Design the upper end of a spring balancer, which hangs it from the robot's elbow. We need 500 a year. Measure from the pivot's axis down the tube.

The pivot's sealed bearing is 35 x 72 x 28. Across the tube's middle plane it lies from 16 on the arm's side to 12 on the outer side. A 46 collar comes in from the arm's side; a cap closes the outer side, 23 out, with three M5 screws on an 86 circle. The tube, 220 outside and 209 inside, begins at 88. In the top position the piston, 206 across, comes up to 124, and its 30 wide screw head to 104.

The pull is up to 21.2 kN. In the top position it is still 11.2 kN, and the springs need another 264 to go slack; after some 210 of these, the eye at the lower end of the piston's rod stops on the tube's floor. The elbow's cap lies 113 from the tube's middle plane. The head must come off for service with the springs safely held, and the balancer is lifted by it.

An eye, a web and a round lid in one piece call for a casting: ductile iron, sand-cast.

The lid is 14 mm thick, and a 28 mm web spreads the pull from the eye across it. Its rim of 222 mm stays 2 mm clear of the elbow's cap. Below it a spigot of 208.4 mm enters the tube down to 120, 4 mm short of the piston. The spigot is hollow, so the piston's screw head has room.

The head must come off, so eight M8 screws go radially through the tube into the spigot. Each takes 21.2 / 8 = 2.65 kN, about 81 MPa of shear at the thread's root.

Two M12 threads go through the lid, diagonally on either side of the eye. Screws in them bear on the piston and hold the springs while the balancer is taken off the robot; otherwise they vent the tube. They hold the springs only as long as the head is on: at least 11.2 kN then hangs on the M8 screws, and whoever draws these lets the head fly. So two 10 mm steel bars, each with a head and a split pin, take over the springs before the head comes off. With the balancer off the robot, they go right through the tube above the piston, parallel to the pivot, 117 down and 22 to either side of the tube's axis, where they pass the piston's screw head. Two slots across the spigot's end, 12 wide and 10 deep, let the head lift off over them. The tube's designer is asked for four 11 mm holes to suit.

Once the bars are in, the M12 screws are backed out, and the piston rises 2.5 mm onto the bars, 1.5 mm short of the spigot. Each end of a bar takes 11.2 / 4 = 2.8 kN, about 36 MPa of shear and 125 MPa of bending. The M8 screws are then free of the springs, and the head comes off with these safely held.

To take the springs out, the bars may be drawn only with the piston held down in a press, which then lets it up slowly, with 270 mm of stroke. After some 210 mm the rod's lower eye stops on the tube's floor, but the springs are still squeezed by some 54 mm, with over 2 kN. The piston's screw alone then holds them, so it too may be drawn only with the piston held down in the press, which lets it up over the rest of the stroke. A warning plate beside the M8 screws must say all this before the balancer is used. Two M4 threads in the lid, 68 apart on the outer side, carry it; the plate, 80 x 36, and the bars are asked of the balancer's designer. A lug above the eye has an M12 thread for lifting. The bearing's bore is 72 mm, with a 62 mm shoulder on the arm's side.

The part in build123d (millimetres):

```python
"""Can head."""

import math
from typing import NamedTuple
from build123d import *

DRAFT = 1.5
LEAD_IN = 1
PITCH = {4: 0.7, 5: 0.8, 6: 1, 8: 1.25, 10: 1.5, 12: 1.75, 16: 2, 20: 2.5, 24: 3}
ROD_BEARING = (35, 72, 28)
EYE_R = 50
EYE_W = 46
EYE_SHOULDER = 62
EYE_BEARING_Z = -16
CAP_CIRCLE = 86
CAN_D = 220
CAN_WALL = 5.5
CAN_X = (88, 740)
CAN_SPIGOT = 32
CAN_RIM_D, CAN_LIFTING_X, JACKING_AT = 222, -66, (68, -36)  # the jacking screws pass beside the eye and the collar in it
BAR_D, BAR_AT = 10, (117, 22)  # two bars cross the tube here, above the piston, and hold the springs while the head is off
PLATE_SCREWS = [(-24, 56), (44, 56)]  # for the warning plate on the lid
FLIP = Rot(180, 0, 0)
SIDES = (Location(), FLIP)  # as it is, and turned half round the tube's axis


def polar(length, angle, centre=(0, 0)):
    return centre[0] + length * math.cos(math.radians(angle)), centre[1] + length * math.sin(math.radians(angle))


def spot(point, out):
    return Plane(origin=point, z_dir=out).location


def circle_of(count, diameter, start=0, z=0):
    return [Pos(*polar(diameter / 2, start + 360 * k / count), z) for k in range(count)]


class Drilling(NamedTuple):
    """A drilled hole, tapped if it has a pitch. Its place is its mouth, with z out of the metal."""
    at: Location
    d: float
    depth: float
    pitch: float = 0
    through: bool = False
    reamed: bool = False

    @property
    def drill(self):
        return round(self.d - (0.5 if self.reamed else self.pitch) + 0.01, 1)

    @property
    def drill_depth(self):
        return self.depth + (1 if self.through else 3 * self.pitch)


class Seat(NamedTuple):
    """A machined face with its bores (diameter, depth from the face). A rough hole inside them stays as cast."""
    at: Location
    face: float
    bores: tuple = ()
    rough: float = 0


def tapped(places, d, depth, through=False, pitch=None):
    return [Drilling(at, d, depth, pitch or PITCH[d], through) for at in places]


def turned(*profile):
    """A solid of revolution about z through points (radius, z)."""
    with BuildPart() as part:
        with BuildSketch(Plane.XZ):
            Polygon(*profile, align=None)
        revolve(axis=Axis.Z)
    return part.part


def hole_room(hole):
    r, core, deep = hole.d / 2, hole.drill / 2, hole.drill_depth
    if hole.through:
        return hole.at * turned((0, -deep), (r, -deep), (r, 1), (0, 1))
    thread = [(core, -hole.depth), (r, -hole.depth)] if hole.pitch else [(r, -deep)] * hole.reamed
    return hole.at * turned((0, -deep - core / math.tan(math.radians(59))), (core, -deep), *thread, (r, 1), (0, 1))


def seat_room(seat):
    mouth = seat.bores[0][0] / 2 + LEAD_IN
    points, top = [(0, 1), (mouth, 1), (mouth, 0)], LEAD_IN
    for d, depth in seat.bores:
        points += [(d / 2, -top), (d / 2, -depth)]
        top = depth
    return seat.at * turned(*points, (0, -top))


def outline(circles, inset=0):
    """The face inside a belt that runs anticlockwise round the circles."""
    circles = [(x, y, r - inset) for x, y, r in circles]
    if len(circles) == 1:
        with BuildSketch() as sketch, Locations(circles[0][:2]):
            Circle(circles[0][2])
        return sketch.sketch
    pairs = list(zip(circles, circles[1:] + circles[:1]))
    normals = [math.degrees(math.atan2(b[1] - a[1], b[0] - a[0]) - math.acos((a[2] - b[2]) / math.dist(a[:2], b[:2]))) for a, b in pairs]
    with BuildSketch() as sketch:
        with BuildLine():
            for k, ((x, y, r), following) in enumerate(pairs):
                come, go = normals[k - 1], normals[k]
                wrap = (go - come) % 360 if r > 0 else -((come - go) % 360)
                ThreePointArc(*(polar(r, come + wrap * f, (x, y)) for f in (0, 0.5, 1)))
                Line(polar(r, go, (x, y)), polar(following[2], go, following))
        make_face()
    return sketch.sketch


def slab(circles, back, face, edge=0, inset=0):
    """A cast wall of that outline: widest at z = back, drafted toward z = face, and rounded there."""
    with BuildPart() as part:
        extrude(outline(circles, inset), amount=abs(face - back), taper=DRAFT)
        if edge:
            fillet(part.faces().sort_by(Axis.Z)[-1].edges(), edge)
        if face < back:
            mirror(about=Plane.XY, mode=Mode.REPLACE)
    return Pos(0, 0, back) * part.part


CAP_SCREWS = circle_of(3, CAP_CIRCLE, 60)
ALONG = Rot(0, 90, 0)  # z along the link
EYE_SEAT = Seat(Pos(0, 0, EYE_W / 2), 2 * EYE_R, ((ROD_BEARING[1], EYE_W / 2 - EYE_BEARING_Z), (EYE_SHOULDER, EYE_W + 1)))
EYE_HOLES = tapped([EYE_SEAT.at * at for at in CAP_SCREWS], 5, 13)
CAN_SCREWS = [Rot(0, 0, 45 * k + 22.5) * spot((CAN_D / 2, 0, CAN_X[0] + CAN_SPIGOT / 2), (1, 0, 0)) for k in range(8)]
CAN_SPIGOT_D, CAN_SPIGOT_WALL = CAN_D - 2 * CAN_WALL - 0.6, 16
CAN_HEAD_T, CAN_WEB = 14, 28
JACKING_HOLES = tapped([side * spot((CAN_X[0] - CAN_HEAD_T, *JACKING_AT), (-1, 0, 0)) for side in SIDES], 12, CAN_HEAD_T, True)  # vents; screws in them hold the springs, but only while the head is on the tube
CAN_HEAD_HOLES = [*tapped([ALONG * at * Pos(0, 0, (CAN_SPIGOT_D - CAN_D) / 2) for at in CAN_SCREWS], 8, CAN_SPIGOT_WALL + 1, True), *JACKING_HOLES,
                  *tapped([Pos(CAN_LIFTING_X, 0, CAN_WEB / 2)], 12, CAN_WEB, True),
                  *tapped([spot((CAN_X[0] - CAN_HEAD_T, *at), (-1, 0, 0)) for at in PLATE_SCREWS], 4, 8)]


def eye_hub():
    return turned((0, -EYE_W / 2), (EYE_R - 3, -EYE_W / 2), (EYE_R, 3 - EYE_W / 2), (EYE_R + 0.6, 0), (EYE_R, EYE_W / 2), (0, EYE_W / 2))


def can_head_skin():
    top, seat, end, inner = CAN_X[0] - CAN_HEAD_T, CAN_X[0], CAN_X[0] + CAN_SPIGOT, CAN_SPIGOT_D / 2 - CAN_SPIGOT_WALL
    with BuildPart() as part:
        add(eye_hub())
        add([slab([(CAN_LIFTING_X, 0, 18), (-15, -52, 22), (top, -84, 10), (top, 84, 10), (-15, 52, 22)], 0, way * CAN_WEB / 2, 4) for way in (1, -1)])
        add(ALONG * turned((0, top), (CAN_RIM_D / 2 - 4, top), (CAN_RIM_D / 2, top + 4), (CAN_RIM_D / 2, seat), (CAN_SPIGOT_D / 2, seat), (CAN_SPIGOT_D / 2, end - LEAD_IN),
                           (CAN_SPIGOT_D / 2 - LEAD_IN, end), (inner, end), (inner - 1, seat + 4), (inner - 5, seat), (0, seat)))
    return part.part


blank = can_head_skin()
seats = [EYE_SEAT]
holes = EYE_HOLES + CAN_HEAD_HOLES
bar_slots = [Pos(BAR_AT[0], side * BAR_AT[1]) * Box(BAR_D + 4, BAR_D + 2, CAN_D) for side in (-1, 1)]  # open at the spigot's end, so that the head lifts off over the bars

with BuildPart() as part:
    add(blank)
    for seat in seats:
        if seat.bores:
            add(seat_room(seat), mode=Mode.SUBTRACT)
    if holes:
        add([hole_room(hole) for hole in holes], mode=Mode.SUBTRACT)
    add(bar_slots, mode=Mode.SUBTRACT)

result = part.part
```
